One turn of a drive shaft must move a crystal carousel by one of its six stations, inside a vacuum chamber. Design the small gear on the drive spindle. Datum: the spindle's axis and the face of the bush flange on which the gear rests.

- Mating gear: 132 spur teeth, module 0.5, 20 degree pressure angle, stainless 420. Its teeth stand at z = 0 to 5.4, its axis 38.5 mm away.
- Spindle: 4.95 mm, with a flat 2 mm from the axis, from z = 6 to 11. The gear must be fixed to it and come off again.
- A clip on the spindle limits the height to 18.7 mm.
- Torque: up to 50 N mm, either way, at one slow turn per crystal.
- Runs dry in vacuum to 1e-8 mbar, without grease; bake at 130 °C.
- 300 a year.

Six stations and 132 teeth call for 22 teeth here, and 0.5 x (132 + 22)/2 gives the 38.5 mm centre distance. Tooth strength is no concern: 50/5.5 = 9.1 N at the pitch circle, over 5.4 mm of shared face, bends a tooth with about 9.1/(5.4 x 0.5 x 0.33) = 10 MPa. Galling is the risk, since stainless runs dry on stainless. I take 17-4PH and silver it, so that a soft film lies between the teeth. They are thinned by 0.04 mm for backlash.

The toothed part is 6 mm high and covers the mating 5.4 mm. A set screw there would spoil teeth, so a 5 mm hub stands above. It is 9.5 mm wide, under the 9.75 mm root circle, and the hob runs out over it freely.

The M2 thread sits at z = 8.5, the middle of the spindle's flat. The hub's wall gives it 2.25 mm, and a 2.5 mm screw on the flat ends 0.25 mm inside the surface.

The model, in build123d:

```python
"""Pinion."""

from math import atan, cos, pi, radians, sin, sqrt
from build123d import *

EDGE = 0.3  # edge break
MODULE = 0.5
PINION_TEETH = 22
PRESSURE_ANGLE = 20
BACKLASH = 0.04
GEAR_T = 6
PINION_HUB_D, PINION_HUB_H = 9.5, 5
GRUB_D = 2
GRUB_Z = GEAR_T + PINION_HUB_H / 2
SHAFT_D = 5
UP = (Align.CENTER, Align.CENTER, Align.MIN)
FORWARD = Rot(90, 0, 0)


def rims(body, d):
    """The circular edges of one diameter, from the lowest up."""
    return body.edges().filter_by(GeomType.CIRCLE).filter_by(lambda e: abs(2 * e.radius - d) < 1e-4).sort_by(Axis.Z)


def gear_outline(teeth):
    """Involute spur teeth, the first on +x."""
    pitch_r = MODULE * teeth / 2
    base_r = pitch_r * cos(radians(PRESSURE_ANGLE))
    root_r, tip_r = pitch_r - 1.25 * MODULE, pitch_r + MODULE
    foot_r = max(root_r, base_r)

    def involute(r):
        roll = sqrt(max(r / base_r, 1) ** 2 - 1)
        return roll - atan(roll)

    def flank(tooth, side, r):
        half = pi / 2 / teeth - BACKLASH / 2 / pitch_r + involute(pitch_r) - involute(r)
        angle = 2 * pi * tooth / teeth + side * half
        return r * cos(angle), r * sin(angle)

    edges = []
    for n in range(teeth):
        for side in (-1, 1):
            edges.append(Edge.make_three_point_arc(*[flank(n, side, r) for r in (foot_r, pitch_r, tip_r)]))
            if foot_r > root_r:
                edges.append(Edge.make_line(flank(n, side, root_r), flank(n, side, foot_r)))
        edges.append(Edge.make_line(flank(n, -1, tip_r), flank(n, 1, tip_r)))
        edges.append(Edge.make_line(flank(n, 1, root_r), flank(n + 1, -1, root_r)))
    return Face(Wire(edges))


with BuildPart() as pinion:
    extrude(gear_outline(PINION_TEETH), GEAR_T, dir=(0, 0, 1))
    Cylinder(PINION_HUB_D / 2, GEAR_T + PINION_HUB_H, align=UP)
    chamfer(rims(pinion, PINION_HUB_D)[-1], EDGE)
    Hole(SHAFT_D / 2)
    with Locations(Pos(0, 0, GRUB_Z) * FORWARD):
        Cylinder(GRUB_D / 2, PINION_HUB_D, align=UP, mode=Mode.SUBTRACT)

result = pinion.part
```
